This piece closes the rear of a 100 W servo motor and carries its rear bearing and resolver. Datum: the housing's rear end face, z positive to the rear.
- Housing: outside 38 mm, bore 35.05; two radial 2.9 mm holes at −60° and 120°, z = −3.5.
- Bearing 8 x 16 x 5, front face at z = −7. Its outer ring must slide while a wave spring behind it, 0.9 high when fitted, sets the preload; it is then bonded.
- Resolver stator 21 x 7 from z = 0.2; behind it a lid 24 x 0.8, flush at z = 8.
- Shaft 8 mm up to z = 0.2, then 6.
- Resolver leads leave through a 4 mm stub at 20°, z = 4.
- One motor in three carries a 0.32 N m brake on the rear face: three M2.5 screws on a 30 mm circle at 60°, 180° and 300°, reaching 4 mm in.
- Speed to 5,500 rpm; 4,500 pieces a year.

Bearing and resolver must share one axis, so I turn the piece from 6061-T6 bar and anodise it black. A 35 mm spigot, 7 long, enters the housing with 0.05 of play, and a 38 mm collar, 8 long, continues the motor's outside.

From the front I bore 16.02 mm, 5.9 deep: 5 for the bearing and 0.9 for the spring. The 0.02 of play lets the ring slide. A black layer 0.015 thick would take about 0.015 off this bore, so I plug it while the piece is anodised. From the rear come a 21.05 bore for the resolver and a 24.05 step, 0.8 deep, for the lid. Between the two bores stays a web of 1.3 mm, with a 12 mm hole that clears the shaft by 2 all round. The spring pushes on this web.

Two radial M2.5 threads in the spigot meet the housing's holes. Every bell gets the three brake threads, 5 deep, though only one in three needs them; one part then serves all three 100 W motors.

CAD program (CadQuery, mm):

```python
"""Motor bell. The origin lies on the motor's mounting face, with z to the rear: the housing's rear end face is at z = 45."""

import math
import cadquery as cq

SLIP = 0.02
BOND = 0.05
EDGE = 0.5
PITCH = {2.5: 0.45}
DOWN = (0, 0, -1)

BEARING_BORE, BEARING_OD, BEARING_WIDTH = 8, 16, 5
WAVE_HIGH = 0.9
BELL_SPIGOT = 7
BELL_COLLAR = 8
RESOLVER_OD = 21
RESOLVER_LONG = 7
LID_D, LID_T, BELL_SCREW_ANGLES = 24, 0.8, (-60, 120)  # the first screw holds the earth tag
RESOLVER_SOCKET_ANGLE = 20
SOCKET_STUB = 4
BRAKE_PCD = 30

od, stator = 38, 35
bell_z = 38
joint_z = bell_z + BELL_SPIGOT  # where housing and bell meet
length = joint_z + BELL_COLLAR
resolver_z = length - LID_T - RESOLVER_LONG
web = bell_z + BEARING_WIDTH + WAVE_HIGH


def radial(r, angle, z):
    """A workplane at radius r that faces the axis."""
    x, y = math.cos(math.radians(angle)), math.sin(math.radians(angle))
    return cq.Workplane(cq.Plane(origin=(r * x, r * y, z), xDir=(0, 0, 1), normal=(-x, -y, 0)))


def tapped(places, screw, depth):
    """Blind tapped holes, with their core holes two pitches deeper."""
    pitch = PITCH[screw]
    thread = places.circle(screw / 2).extrude(depth)
    core = places.circle((screw - pitch) / 2).extrude(depth + 2 * pitch)
    return thread.union(core)


seat_r = (BEARING_OD + SLIP) / 2
lid_r = (LID_D + BOND) / 2
resolver_r = (RESOLVER_OD + BOND) / 2
bore_r = (BEARING_BORE + 4) / 2

bell = (
    cq.Workplane("XZ")
    .polyline([
        (seat_r + 0.3, bell_z),
        (stator / 2 - EDGE, bell_z),
        (stator / 2, bell_z + EDGE),
        (stator / 2, joint_z),
        (od / 2, joint_z),
        (od / 2, length - EDGE),
        (od / 2 - EDGE, length),
        (lid_r, length),
        (lid_r, length - LID_T),
        (resolver_r + 0.3, length - LID_T),
        (resolver_r, length - LID_T - 0.3),
        (resolver_r, resolver_z),
        (bore_r, resolver_z),
        (bore_r, web),
        (seat_r, web),
        (seat_r, bell_z + 0.3),
    ])
    .close()
    .revolve(360, (0, 0, 0), (0, 1, 0))
)

# brake
rear = cq.Workplane(cq.Plane(origin=(0, 0, length), xDir=(1, 0, 0), normal=DOWN))
bell = bell.cut(tapped(rear.polarArray(BRAKE_PCD / 2, 60, 360, 3), 2.5, 5))

# resolver socket
bell = bell.cut(
    radial(od / 2, RESOLVER_SOCKET_ANGLE, length - BELL_COLLAR / 2)
    .circle(SOCKET_STUB / 2)
    .extrude(od / 2 - RESOLVER_OD / 2 + 0.5)
)

# housing screws
for a in BELL_SCREW_ANGLES:
    bell = bell.cut(tapped(radial(stator / 2, a, bell_z + BELL_SPIGOT / 2), 2.5, 5.5))

result = bell
```
